Needed: the holder that carries a dividing head's worm shaft and swings it out of mesh. Distances run outward along the worm from the spindle's axis.
- Housing: 56 mm bore from 45 to 118 mm, flat face at 118. A cone-point M8 screw enters radially at 80 mm and must hold the carrier against that face. Stops for a 5 mm pin lie at 111 mm.
- Swing 40°, starting with worm and carrier axes level. The worm must drop more than its 3 mm working depth.
- Worm shaft: 19.98 mm steel journals, thinned from 70 to 140 mm for grease. Thrust bearings 35 mm across bear at 45 and 166 mm.
- Lever: 64 mm bore, 18 mm wide, from 138 mm.
- Fine-feed block: at 168 mm, on a 39.96 mm spigot 1.7 mm long, centred on the worm; three M4 screws on a 48 mm circle.
- Load at the worm: 800 N endwise, 290 N downward.
- 200 a year.

An eccentric does this job with one round bore in the housing. The worm's bore lies 7 mm off the carrier's centre, so a 40° swing lowers it 7 × sin 40° = 4.5 mm. That clears the 3 mm of tooth depth by 1.5 mm.

It is turned from grey iron bar, then bored off centre. Greased steel journals run well in iron, so the 20 mm bore needs no bushes. Under the screw's groove, the wall beside that bore is 7.5 mm.

A 74 mm flange meets the housing's face. The vee groove is centred at 80.5 mm, half a millimetre outside the screw, so the cone presses on the inner flank and draws the flange home.

The grease hole enters at 128 mm, where the shaft is thinned. The block's three screw holes keep away from the side towards which the worm is offset: there a hole's centre would lie 31 mm out, only 1 mm inside the 64 mm lever seat.

The part in build123d (millimetres):

```python
"""Carrier. The worm lies off centre in it, so that the lever swings the worm out of mesh."""

from math import cos, radians, sin
from build123d import *

CUT = Mode.SUBTRACT
PITCH = {3: 0.5, 4: 0.7, 5: 0.8, 6: 1, 8: 1.25, 10: 1.5, 12: 1.75, 16: 2}
RUN = 0.04
SLIP = 0.02
HEAD_W = 244
COVER_T = 4
ECCENTRIC = 7
JOURNAL_D = 20
CARRIER_W = 45
CARRIER_D = 56
DOG_W = 80
STOP_W = 111
NIPPLE_W = 128
SEAT_W = HEAD_W / 2 - COVER_T
FLANGE_D = 74
LEVER_W = 138
LEVER_BORE = 64
BLOCK_W = 168
SPIGOT_D = 40
SPIGOT_DEEP = 2
BLOCK_PCD = 48


def polar(r, angle):
    return Vector(r * cos(radians(angle)), r * sin(radians(angle)))


def half_section(*corners):
    """The half section of a turned piece: (diameter, z) or (diameter, z, chamfer) at each corner."""
    at = [Vector(c[0] / 2, 0, c[1]) for c in corners]
    points = []
    for k, c in enumerate(corners):
        sides = (at[k - 1], at[(k + 1) % len(at)])
        points += [at[k] + (s - at[k]).normalized() * c[2] for s in sides] if len(c) > 2 else [at[k]]
    return Face(Wire.make_polygon(points))


class Turned(BasePartObject):
    """A half section revolved about z."""

    def __init__(self, *corners, mode=Mode.ADD):
        super().__init__(Solid.revolve(half_section(*corners), 360, Axis.Z), mode=mode)


class Tapped(Turned):
    """A blind thread below z = 0, with its core hole two and a half pitches deeper."""

    def __init__(self, d, depth, pitch=None):
        pitch = pitch or PITCH[d]
        core, floor = d - pitch, -depth - 2.5 * pitch
        super().__init__((0, 0), (d, 0), (d, -depth), (core, -depth), (core, floor), (0, floor), mode=CUT)


class Vee(Turned):
    """A 90 degree groove about z, turned down to a flat root of diameter d."""

    def __init__(self, d, z, flat, outside):
        mouth = (flat + outside - d) / 2
        super().__init__((d, z - flat / 2), (outside, z - mouth), (outside, z + mouth), (d, z + flat / 2), mode=CUT)


def facing(at, way, x_dir=None):
    """A place whose z points that way."""
    return Location(Plane(origin=at, x_dir=x_dir, z_dir=way))


BLOCK_SCREWS = [polar(BLOCK_PCD / 2, a) for a in (140, 210, 280)]
VEE_W = DOG_W + 0.5
VEE_DEEP = 3.5
VEE_FLAT = 2


def carrier_blank():
    d = CARRIER_D - RUN
    with BuildPart() as p:
        Turned((0, CARRIER_W), (d, CARRIER_W, 1), (d, SEAT_W), (FLANGE_D, SEAT_W, 0.5), (FLANGE_D, LEVER_W, 0.5),
               (LEVER_BORE - SLIP, LEVER_W), (LEVER_BORE - SLIP, BLOCK_W, 0.5), (0, BLOCK_W))
        Vee(CARRIER_D - 2 * VEE_DEEP, VEE_W, VEE_FLAT, CARRIER_D)
    return p.part


with BuildPart() as p:
    add(carrier_blank())
    with Locations((ECCENTRIC, 0, BLOCK_W)):
        CounterBoreHole(JOURNAL_D / 2, SPIGOT_D / 2, SPIGOT_DEEP)
        with Locations(*BLOCK_SCREWS):
            Tapped(4, 10)
    with Locations(facing((0, CARRIER_D / 2, STOP_W), (0, 1, 0))):
        Hole(2.5, 12)
    with Locations(facing((-FLANGE_D / 2, 0, NIPPLE_W), (-1, 0, 0))):  # grease for the journals and thrust bearings
        CounterBoreHole(2.5, 3, 8, FLANGE_D / 2 + ECCENTRIC)

result = p.part
```
